A gripper's two jaws close through a train of four equal gears. Yours is the first, on the motor's shaft.

It meshes with two neighbours, each of module 1.5 with 21 teeth and an 18 mm face, on centres 31.5 mm away. The shaft is 14 mm, with a 5 × 5 × 22 mm key that stands 2 mm out of it. Measured from the rear of the teeth, the shaft's collar lies 5 mm behind, in a 32 mm bore of the case, and a bush's flange begins 18.2 mm ahead.

The motor's peak is 48 N m, and if one jaw touches first a single mesh takes all of it. Speed is only 4 rpm, both ways, in a closed, greased case. The gear must slide on by hand, as pressing would load the motor's gearbox. Quantity: 25 a year.

At 48 N m the teeth push with 48 / 0.01575 = 3.05 kN on an 18 mm face. That calls for 42CrMo4 with hardened teeth, hobbed from a turned blank. The bore is ground after hardening, so that it still slides on the shaft.

The key is the other limit. Inside the teeth alone, a key could be only 18 mm long, with 13 mm of straight flank, and would bear at about 230 MPa. I add a hub behind the teeth, 5 mm long, which reaches the collar and houses the full 22 mm key. The pressure falls to 6,000 / (2 × 17) = 176 MPa.

The hub is 27 mm across, just under the 27.75 mm root circle, so the hob runs out over it. Between the keyway's corners and the tooth root 4.35 mm of metal remains, and the keyway's corners have a 0.5 mm radius against cracks in hardening.

The model, in CadQuery:

```python
"""Motor gear."""

import math
import cadquery as cq

JAW_MODULE = 1.5
JAW_TEETH = 21
JAW_FACE = 18
MOTOR_SHAFT = 14
MOTOR_HUB_D = 27
MOTOR_HUB_L = 5


def polar(r, angle):
    return (r * math.cos(math.radians(angle)), r * math.sin(math.radians(angle)))


BACKLASH = 0.1


def gear_outline(module, teeth):
    """Involute teeth of 20 degrees, a tooth toward +x."""
    pitch, pressure = module * teeth / 2, math.radians(20)
    base, root, tip = pitch * math.cos(pressure), pitch - 1.25 * module, pitch + module

    def involute(a):
        return math.tan(a) - a

    def half(r):
        return math.degrees(
            math.pi / 2 / teeth - BACKLASH / 2 / pitch + involute(pressure) - involute(math.acos(min(base / r, 1)))
        )

    def at(r, side, k):
        return polar(r, 360 * k / teeth + side * half(r))

    start = max(base, root)
    flank = 0.6 * start + 0.4 * tip
    outline = cq.Workplane("XY").moveTo(*at(root, -1, 0))
    for k in range(teeth):
        if start > root:
            outline = outline.lineTo(*at(start, -1, k))
        outline = (
            outline.threePointArc(at(flank, -1, k), at(tip, -1, k))
            .threePointArc(at(tip, 0, k), at(tip, 1, k))
            .threePointArc(at(flank, 1, k), at(start, 1, k))
        )
        if start > root:
            outline = outline.lineTo(*at(root, 1, k))
        outline = outline.threePointArc(polar(root, 360 * (k + 0.5) / teeth), at(root, -1, k + 1))
    return outline.close()


ROOT_R = 0.5  # in the keyway's corners
module = JAW_MODULE
teeth = JAW_TEETH
width = JAW_FACE
bore = MOTOR_SHAFT
key = 5
rise = 2.3
hub_d = MOTOR_HUB_D
hub_l = MOTOR_HUB_L

r, low = bore / 2, -hub_l

hub = cq.Workplane("XY").circle(hub_d / 2).extrude(-hub_l)

shaft = (
    cq.Workplane("XZ")
    .polyline([(0, low), (r + 0.3, low), (r, low + 0.3), (r, width - 0.3), (r + 0.3, width), (0, width)])
    .close()
    .revolve(360, (0, 0, 0), (0, 1, 0))
)

keyway = (
    cq.Workplane("XY", origin=((r + rise) / 2, 0, low))
    .rect(r + rise, key)
    .extrude(width + hub_l)
    .edges("|Z")
    .fillet(ROOT_R)
)

gear = gear_outline(module, teeth).extrude(width).union(hub).cut(shaft).cut(keyway)

result = gear
```
